The pilot of our spray drone connects the battery, and cuts the power, at a plug on a rear leg. Hold the fixed half of that plug so that it can be worked with one hand.

The leg is a 20 mm aluminium tube, too thin to tap, and about 40 mm of it is free between two fittings. The plug's body is 16 x 33 mm in section, with the long side along the leg. Its middle lies 22 mm from the leg's axis, on the inner side, and it is pulled fore and aft, square to the leg. Allow for an 80 N pull. The plug has no screw holes. Gloves, mud and spray are normal. 3,000 a year.

An 80 N pull at 22 mm tries to turn the bracket round the leg with 80 × 0.022 = 1.8 N m. At the tube's surface, 10 mm out, friction must hold 176 N. A slit collar, 30 mm long and closed by two M3 screws, does this without a hole in the leg. Its ears point outward, away from the plug and the hand.

The plug sits in a frame moulded onto the collar. The opening is 16.2 x 33.2 mm, which leaves 0.1 mm all round for glue, and it is 12 mm deep. The glue then has about 1,190 mm² and sees under 0.1 MPa. The frame's wall is 2.7 mm, and its 38.6 mm length just uses the free piece of leg.

PA6-GF30 is stiff enough for the clamp and insulates the contacts from the metal leg. Two slides form the bore and the slit.

The model, in build123d:

```python
"""Plug bracket. Holds the battery plug on a rear leg."""

import math
from build123d import *

LEG_D = 20
FITTING_D = 26
Y = Vector(0, 1, 0)
Z = Vector(0, 0, 1)
CUT = Mode.SUBTRACT


def outline(points, radius=0):
    """A face through corners (x, y) or (x, y, radius)."""
    corners, ends = [Vector(p[0], p[1]) for p in points], []
    for k, (c, p) in enumerate(zip(corners, points)):
        r = p[2] if len(p) > 2 else radius
        a, b = (corners[k - 1] - c).normalized(), (corners[(k + 1) % len(corners)] - c).normalized()
        half = math.radians(a.get_angle(b)) / 2
        ends.append((c + a * (r / math.tan(half)), c + (a + b).normalized() * (r / math.sin(half) - r), c + b * (r / math.tan(half))) if r else (c,))
    edges = []
    for last, this in zip(ends[-1:] + ends, ends):
        if (last[-1] - this[0]).length > 1e-6:
            edges.append(Edge.make_line(last[-1], this[0]))
        if len(this) > 1:
            edges.append(Edge.make_three_point_arc(*this))
    face = Face(Wire(edges))
    return face if face.normal_at().Z > 0 else -face


def oblong(x0, x1, y0, y1, radius=0):
    return outline(((x0, y0), (x1, y0), (x1, y1), (x0, y1)), radius)


def prism(plane, face, depth, draft=0):
    """An extrusion whose walls lean in by the draft, or out if that is negative."""
    way = plane.z_dir * math.copysign(1, depth)
    solid = Solid.extrude(plane * face, way * abs(depth))
    if draft:
        walls = [f for f in solid.faces() if abs(f.normal_at().dot(way)) < 0.01]
        solid = solid.draft(walls, Plane(plane.origin, z_dir=way), draft)
    return solid


def rod(at, along, d, length, draft=0):
    plane = Plane(Vector(at), z_dir=Vector(along))
    if draft:
        return Solid.make_cone(d / 2, d / 2 - length * math.tan(math.radians(draft)), length, plane)
    return Solid.make_cylinder(d / 2, length, plane)


def spun(points, at=(0, 0, 0), along=Z):
    """A body of revolution through corners (radius, height)."""
    return Plane(Vector(at), z_dir=Vector(along)) * Solid.revolve(Plane.XZ * outline(points), 360, Axis.Z)


def pad(plane, face, depth, draft=0, both=False, mode=Mode.ADD):
    solid = prism(plane, face, depth, draft)
    add(solid.fuse(prism(plane, face, -depth, draft)) if both else solid, mode=mode)


def pocket(plane, face, depth, draft=0, both=False):
    pad(plane, face, depth, draft, both, CUT)


def boss(places, along, d, length, draft=0, mode=Mode.ADD):
    add([rod(at, along, d, length, draft) for at in places], mode=mode)


def bore(places, along, d, depth, draft=0):
    boss(places, along, d, depth, draft, CUT)


def cored(cores):
    """Takes out what side cores form; each is a solid and the way it is drawn."""
    for core, _ in cores:
        add(core, mode=CUT)


def level(z):
    return Plane.XY.offset(z)


def side(y):
    """The plane at y, with x to the right and z up; depths run toward -y."""
    return Plane.XZ.offset(-y)


EAR_AT = 16.5
EAR_HALF = 5
CLAMP_EARS = (-8, 8)
PLUG_AT = -22
PLUG_T = 16
PLUG_W = 33


def band(z0, z1, screws):
    """A collar along z for a leg tube, with ears on +x."""
    r = FITTING_D / 2
    collar = spun(((0, z0), (r - 3.2, z0), (r, z0 + 0.6), (r, z1 - 0.6), (r - 3.2, z1), (0, z1)))
    return collar.fuse(*[prism(side(0), outline(((10, z - 5.5), (EAR_AT + 5.5, z - 5.5, 5), (EAR_AT + 5.5, z + 5.5, 5), (10, z + 5.5))), way * EAR_HALF, 1) for z in screws for way in (1, -1)])


def band_room(z, depth):
    """The collar's bore and slit, from its narrowest place outward."""
    return rod((0, 0, z), Z * depth, LEG_D, abs(depth), -0.5).fuse(prism(level(z), oblong(8, EAR_AT + 7, -0.7, 0.7), depth, -0.5))


def plug_bracket_cores():
    return [(band_room(0, s * 45), Z * s) for s in (1, -1)]


def plug_section(grow, radius):
    return oblong(PLUG_AT - PLUG_T / 2 - grow, PLUG_AT + PLUG_T / 2 + grow, -PLUG_W / 2 - grow, PLUG_W / 2 + grow, radius)


with BuildPart() as bracket:
    add(band(-15, 15, CLAMP_EARS))
    pad(side(0), plug_section(2.8, 2), 6, 1, both=True)
    cored(plug_bracket_cores())
    pocket(side(0), plug_section(0.1, 1), 7, -0.5, both=True)
    bore([(EAR_AT, -EAR_HALF, z) for z in CLAMP_EARS], Y, 3.4, 2 * EAR_HALF)

result = bracket.part
```
